- When a lineman swings the fuse tube shut with a long stick, its top end may arrive off centre. This part steers it toward the contacts.
- Datum: axis of the closed tube, and the insulator's upper end face.
- Steel shelf that carries the part: end edge 40 mm wide and 4 mm thick, 60 mm inside the end face, its mid-thickness 47 mm from the tube's axis.
- Tube: brass ferrule 30 mm across at this place, moving square toward the shelf, up to 12 mm off centre.
- Contact blades stand 24 to 44 mm inside the end face and flare to about 33 mm either side of the middle. The flare starts 14 mm off the middle, 20 mm past the closed tube's axis on the side the tube comes from, and ends 50 mm past it. Between them the blades grip the tube's cap, 27 mm across. They do the final centring and must not be touched.
- Load: glancing knocks from the tube. A separate stop takes the closing blow.
- Outdoors for life, 3,000 a year.

Round rod is the natural choice: the ferrule slides along it without meeting an edge, and a bending machine makes the whole shape from one length. It is 6 mm S355, galvanised after it has been welded to the shelf.

The shape is a U with splayed tips. Its crossbar lies along the shelf's end and gives about 24 mm of straight rod to weld. The two legs stand square to it, 21 mm either side of the middle, and rise 75 mm. At the tips the opening is 68 mm, so a ferrule that is 12 mm off centre, with its edge at 15 + 12 = 27 mm, still enters. Where the tube comes to rest the legs stand 3 mm from the ferrule on each side. The closed tube touches nothing here.

Above that, the last 27 mm of each leg splays 35 degrees outward. The whole horn stays 16 mm clear of the blades. All four bends share one radius, 9 mm at the rod's centre, so one bending tool serves.

The horn has to act before the blades do. With the tube 12 mm off centre and nothing to steer it, its cap would meet a blade 43 mm before the tube is home. Legs 70 mm high that splay 8 degrees from a 40 mm crossbar would meet the ferrule only at 25 mm, too late to steer. The splayed tips meet it at 46.5 mm, and it is led to about 3 mm off centre before the blades take over.

CAD program (CadQuery, mm):

```python
"""Guide horn.

Origin: middle of the crossbar, 47 mm from the closed tube's axis and 63 mm inside the upper end face.
+x runs toward the upper end, +z from the shelf toward the tube."""

from math import cos, radians, sin
import cadquery as cq

# The splayed tips meet an off-centre ferrule before the blades meet its cap
HORN_D, HORN_R, HORN_HALF, HORN_LEG, HORN_TIP, HORN_SPLAY = 6, 9, 21, 75, 27, 35


def horn_corners():
    knee = cq.Vector(0, HORN_HALF, HORN_LEG)
    tip = knee + cq.Vector(0, sin(radians(HORN_SPLAY)), cos(radians(HORN_SPLAY))) * HORN_TIP
    half = [cq.Vector(0, HORN_HALF, 0), knee, tip]
    return [cq.Vector(p.x, -p.y, p.z) for p in reversed(half)] + half


corners = horn_corners()
path = cq.Wire.makePolygon(corners).fillet(HORN_R)

result = (
    cq.Workplane(cq.Plane(origin=corners[0], normal=corners[1] - corners[0]))
    .circle(HORN_D / 2)
    .sweep(path)
)
```
